- Keeps two protective windows in the underside of a seam tracker, and comes off from outside when spatter has spoilt them.
- Datum: the case's lower front corner, x across and y back, on the underside.
- Windows: 14 mm across and 2 mm thick, centred at (20, 22) and (44, 22). Each lies on an O-ring and is flush with the case once pressed home.
- M3 threads, 6 mm deep, at (32, 16.5) and (32, 27.5).
- The laser's and the camera's lines of sight cross the window axes 3 mm inside the case, tilted 18° and 24°.
- The underside is 62 × 32 mm.
- Hot spatter from below; 400 a year.

One plate presses both windows, so two screws release them. It is 44 × 20 mm with 3 mm corners, laser-cut from 5052-H32 and anodised black against reflections.

Each window shows through an 11 mm hole. That leaves a 1.5 mm rim on the glass all round, enough to hold it down on its O-ring.

The plate has to be thin because the sight lines are tilted. At 24°, the line is 4.5 × tan 24° = 2 mm off centre where it leaves a 1.5 mm plate, so 3.5 mm remain to the hole's edge. Every further millimetre would take 0.45 mm of that.

The screws stand between the windows, one on each side of their centre line, so both are pressed alike.

The part in CadQuery (millimetres):

```python
"""Window holder. x and y run from the case's corner, as in the brief; z = 0 is the plate's outer face, and z = 1.5 lies against the case's underside."""

import cadquery as cq

TRACKER_EYES = [(20, 22), (44, 22)]
WINDOW_RING = (11, 1.5)
WINDOW_HOLDER, HOLDER_THICK, HOLDER_SCREWS = (10, 54, 12, 32, 3), 1.5, [(32, 16.5), (32, 27.5)]
CLEAR = {2.5: 2.9, 3: 3.4, 4: 4.5, 5: 5.5, 6: 6.6, 8: 9, 10: 11}

u0, u1, v0, v1, r = WINDOW_HOLDER

result = (
    cq.Workplane("XY")
    .moveTo((u0 + u1) / 2, (v0 + v1) / 2)
    .rect(u1 - u0, v1 - v0)
    .extrude(HOLDER_THICK)
    .edges("|Z")
    .fillet(r)
    .faces(">Z")
    .workplane(origin=(0, 0, 0))
    .pushPoints(TRACKER_EYES)
    .hole(WINDOW_RING[0])
    .pushPoints(HOLDER_SCREWS)
    .hole(CLEAR[3])
)
```
